Design the moving contact of a lid-operated disconnector. Each pole has two spring clips, and this part joins them when the lid shuts. It is held in a plastic carrier on the lid.

Heights count from the carrier's top face, lengths from midway between the clips.

- Clips: centred 25 mm either side, fingers 18 mm wide, set for a tongue 3 mm thick. Mouths at 13.3 mm, contact lines at about 18 mm.
- Access: slots 4.2 mm wide in an insulating floor 2 mm above the carrier, from −37.8 to −15.2 mm and from 12.2 to 34.8 mm.
- The carrier can enclose it to 22 mm below its face.
- 125 A continuous, at no more than 3.6 A/mm². It breaks resistive load at 400 V.
- The neutral's blade is the same part, set 4 mm higher.
- With the lid held 24 mm off at the live clip, the one at −25 mm, the tip there must be 8 mm short of its mouth.
- 16,000 a year.

Both clips take a tongue in the same plane, so the blade can be a flat U, stamped from 3 mm copper strip without a bend. At 16,000 a year a press tool pays. Pure copper serves, since the spring force comes from the clips.

The bridge is 14 mm deep: 14 x 3 = 42 mm², or 3.0 A/mm². It lies buried in plastic, which cools it poorly, but over 50 mm it loses only about 0.3 W (125² x 0.0175 x 0.05 / 42). The legs are 18 mm wide, to use the fingers' full width.

The tips stand 25 mm above the carrier, about 7 mm past the contact lines. The neutral's reach 29 mm. With the lid 24 mm off they are still 24 + 13.3 − 29 = 8.3 mm short of the live clip's mouth, so the legs could hardly be longer.

Each tip is bevelled at 20° a side to 1.2 mm. The bevel spreads the fingers, and the arc burns there instead of on the contact faces. Silver plating keeps those faces conducting.

The model, in CadQuery:

```python
"""Blade. z = 0 lies 30 mm below the carrier's top face, y = 0 midway between the clips."""

import math

import cadquery as cq

LINE_Y = 90
LOAD_Y = 140
CLIP_W = 18
BLADE_T = 3
ROOT = 14
BLADE_Z0, BLADE_Z1, BLADE_TIP, BEVEL = 9.5, 55, 1.2, 20  # bevelled tips spread the clips and take the arc


def mirrored(half):
    return half + [(-x, z) for x, z in reversed(half)]


outer, inner = (LOAD_Y - LINE_Y + CLIP_W) / 2, (LOAD_Y - LINE_Y - CLIP_W) / 2
blade = (
    cq.Workplane("YZ")
    .polyline(mirrored([(outer, BLADE_Z0), (outer, BLADE_Z1), (inner, BLADE_Z1), (inner, BLADE_Z0 + ROOT)]))
    .close()
    .extrude(BLADE_T / 2, both=True)
    .edges("|X")
    .fillet(1.4)
)

# wedge whose flanks bevel both sides of the tips
slope = math.tan(math.radians(BEVEL))
apex = BLADE_Z1 + BLADE_TIP / 2 / slope
wedge = (
    cq.Workplane("XZ")
    .polyline([(-apex * slope, 0), (apex * slope, 0), (0, apex)])
    .close()
    .extrude(outer + 1, both=True)
)

result = blade.intersect(wedge)
```
